Job: carry a gimbal's tilt motor and camera from the output face of its roll motor.

Origin at the centre of that face, which looks forward:
- The tilt axis lies 42 mm ahead and runs sideways. The tilt motor's base seats on a plane 32 mm to the side, with the motor on the inner side.
- Each motor is 25 mm across, with a 10 mm pilot 0.8 mm high, four M2 threads on a 12 mm square and a 7 mm hollow shaft. M2 screw heads are 2 mm high.
- Leads with 5 × 2.8 mm plugs pass through both shafts and must not chafe.
- The camera tilts 90° up and down, and its rear sweeps a radius of 34.1 mm about the tilt axis.
- Tilt motor and camera weigh 0.1 kg. Landing makes that 9 N.

Yearly need: 150.

The camera's sweep leaves 42 - 34.1 = 7.9 mm in front of the roll motor. A 4 mm seat with 2 mm screw heads uses 6 mm, so 4 mm is the thickness throughout.

The arm is 12 mm wide. Even if the landing load came across its thin side, 9 N × 42 mm / 32 mm³ gives 12 MPa, which is little for 6061. A heavier arm would only load the roll motor, as it lies to one side of the axis.

Both ends widen to 25 mm discs that back the motors fully, with 3.5 mm fillets at the necks. Each has a 10.1 mm pilot recess, 1 mm deep, four 2.3 mm holes and a 7.7 mm bore. A thin nylon bush lines the bore and leaves 7 mm for leads and plugs.

The elbow is milled from solid, which keeps the seats square. It turns with a 14 mm outside radius, and is anodised black.

The part in CadQuery (millimetres):

```python
"""Roll link. The roll motor's output face lies on z = 0; forward is -z, and the tilt motor's side is +x."""

import cadquery as cq

M2_CLEAR = 2.3
LINER_WALL = 0.3
LINER_GLUE = 0.1
GM_D = 25
GM_H = 15
GM_BORE = 7
GM_SQUARE = 12
GM_PILOT_SEAT = (10.1, 1)
LINK_HOLE = GM_BORE + 2 * LINER_WALL + LINER_GLUE  # a JST-SH plug, 5 x 2.8, passes shafts and bushes beside the other leads
LINK_T = 4
ROLL_LINK_W = 12
ROLL_FACE = 31
TILT_X, TILT_FACE = -26, 32
ROLL_BEND = 14


def link(reach, drop, bend, width):
    """An elbow between two motor faces. One lies on z = 0 about the z axis, and looks up; the other lies on x = reach, drop lower, and looks back along -x."""
    back = reach + LINK_T
    faces = (
        cq.Plane(origin=(0, 0, 0), xDir=(1, 0, 0), normal=(0, 0, 1)),
        cq.Plane(origin=(reach, 0, -drop), xDir=(0, 0, 1), normal=(-1, 0, 0)),
    )
    part = (
        cq.Workplane("XZ")
        .moveTo(0, 0)
        .lineTo(0, -LINK_T)
        .lineTo(back - bend, -LINK_T)
        .tangentArcPoint((reach, -bend), relative=False)
        .lineTo(reach, -drop)
        .lineTo(back, -drop)
        .lineTo(back, -bend)
        .tangentArcPoint((back - bend, 0), relative=False)
        .close()
        .extrude(width / 2, both=True)
    )
    for face in faces:
        part = part.union(cq.Workplane(face).circle(GM_D / 2).extrude(-LINK_T))
    necks = part.edges("%LINE").filter(
        lambda e: abs(e.Length() - LINK_T) < 0.01 and abs(abs(e.Center().y) - width / 2) < 0.01
    )
    part = necks.fillet(3.5)
    for face in faces:
        part = (
            part.cut(cq.Workplane(face).circle(GM_PILOT_SEAT[0] / 2).extrude(-GM_PILOT_SEAT[1]))
            .cut(cq.Workplane(face).circle(LINK_HOLE / 2).extrude(-LINK_T))
            .cut(cq.Workplane(face).rarray(GM_SQUARE, GM_SQUARE, 2, 2).circle(M2_CLEAR / 2).extrude(-LINK_T))
        )
    return part


ROLL_LINK = (TILT_FACE, ROLL_FACE - GM_H - TILT_X, ROLL_BEND, ROLL_LINK_W)

result = link(*ROLL_LINK)
```
